First gear in the oil-filled drive of a soil cutter.
- Mates with a straight-toothed wheel of 43 teeth, module 4, 20 degree pressure angle, 32 mm face, at 124 mm centres.
- Sits on a 35 mm shaft with one key, 10 × 8 × 32. A shaft shoulder and a spacer hold it, with 36 mm between them.
- Turns at 1,470 rpm and passes 118 N·m, with shocks when the cutter meets stones or roots.
- The housing leaves 46 mm of radius.
- The gearing should run three seasons of 500 hours unopened.
- We need 300 a year.

Centres of 124 at module 4 make 62 teeth in all, so this gear has 19. It is 84 over the tips, 4 mm clear of the housing.

The teeth are 36 wide and fill the space between shoulder and spacer. That is 2 mm more than the wheel on each side, so small errors in position cost no contact.

Tooth force is 118 / 0.038 = 3.1 kN. Over 32 mm it presses the flanks with about 640 MPa before any shock, which calls for a hard skin on a tough core. So the blank of 16MnCr5 is turned, hobbed and broached, then case-hardened. The bore is ground last, because hardening moves it.

One key is enough: 6.7 kN on 66 mm² is 102 MPa. Between the keyway's floor and the tooth roots 12 mm of steel remains, three modules. Chamfers at both ends of the bore help it onto the shaft.

CAD program (FreeCAD, mm):

```python
"""Input pinion."""

import math
import FreeCAD as App
import Part
from FreeCAD import Vector

SIDES = (-1, 1)
KEYS = {25: (8, 7, 4), 35: (10, 8, 5), 55: (16, 10, 6)}  # DIN 6885 by shaft: width, height, depth in the shaft
FIRST = (4, 19, 43)
BACKLASH = 0.15
GEAR_FACE = 36


def polar(r, angle):
    return Vector(r * math.cos(math.radians(angle)), r * math.sin(math.radians(angle)), 0)


def spline(points):
    curve = Part.BSplineCurve()
    curve.interpolate(points)
    return curve.toShape()


def gear_teeth(module, count):
    """Involute teeth of 20 degrees, one of them on +X, with the root curve that the hob's rounded tip leaves."""
    pitch_r, pressure, step, nose = module * count / 2, math.radians(20), 360 / count, 0.2 * module
    base, tip, root, depth = pitch_r * math.cos(pressure), pitch_r + module, pitch_r - 1.25 * module, 1.25 * module - nose
    involute = lambda angle: math.tan(angle) - angle
    thick = math.pi * module / 2 - BACKLASH
    half = lambda r: math.degrees(thick / (2 * pitch_r) + involute(pressure) - involute(math.acos(base / r)))
    corner = (math.pi * module - thick) / 2 - depth * math.tan(pressure) - nose / math.cos(pressure)
    curve = []
    for rolled in (depth / math.tan(pressure) * (k / 6) ** 1.5 for k in range(7)):
        reach = 1 + nose / math.hypot(rolled, depth)
        u, v = rolled * reach, pitch_r - depth * reach
        curve.append((math.hypot(u, v), step / 2 - math.degrees(math.atan(u / v) + (corner - rolled) / pitch_r)))
    flank = curve[-1:] + [(r, half(r)) for r in (curve[-1][0] + (tip - curve[-1][0]) * (k / 5) ** 1.5 for k in range(1, 6))]
    edges = []
    for mid in (k * step for k in range(count)):
        (curve_low, flank_low), (curve_high, flank_high) = [
            [spline([polar(r, mid + side * angle) for r, angle in points]) for points in (curve, flank)] for side in SIDES
        ]
        tip_arc = Part.Arc(*[polar(tip, mid + k * half(tip)) for k in (-1, 0, 1)]).toShape()
        root_arc = Part.Arc(*[polar(root, mid + a) for a in (curve[0][1], step / 2, step - curve[0][1])]).toShape()
        edges += [curve_low, flank_low, tip_arc, flank_high, curve_high, root_arc]
    return Part.Face(Part.Wire(edges))


def keyway(shaft, low, high):
    """The DIN 6885 keyway of a hub, on +X."""
    width, height, depth = KEYS[shaft]
    top = shaft / 2 + height - depth + 0.3
    return Part.makeBox(top, width, high - low, Vector(0, -width / 2, low))


module = FIRST[0]
count = FIRST[1]
face = GEAR_FACE
bore = 35
low, high = -face / 2, face / 2

upper = gear_teeth(module, count).extrude(Vector(0, 0, face / 2))
gear = upper.fuse(upper.translated(Vector(0, 0, -face / 2))).removeSplitter()
gear = gear.cut(Part.makeCylinder(bore / 2, high - low, Vector(0, 0, low)))
gear = gear.cut(Part.makeCone(bore / 2 + 1, bore / 2, 1, Vector(0, 0, low)))
gear = gear.cut(Part.makeCone(bore / 2, bore / 2 + 1, 1, Vector(0, 0, high - 1)))
gear = gear.cut(keyway(bore, low, high))

result = gear
Part.show(result)
```
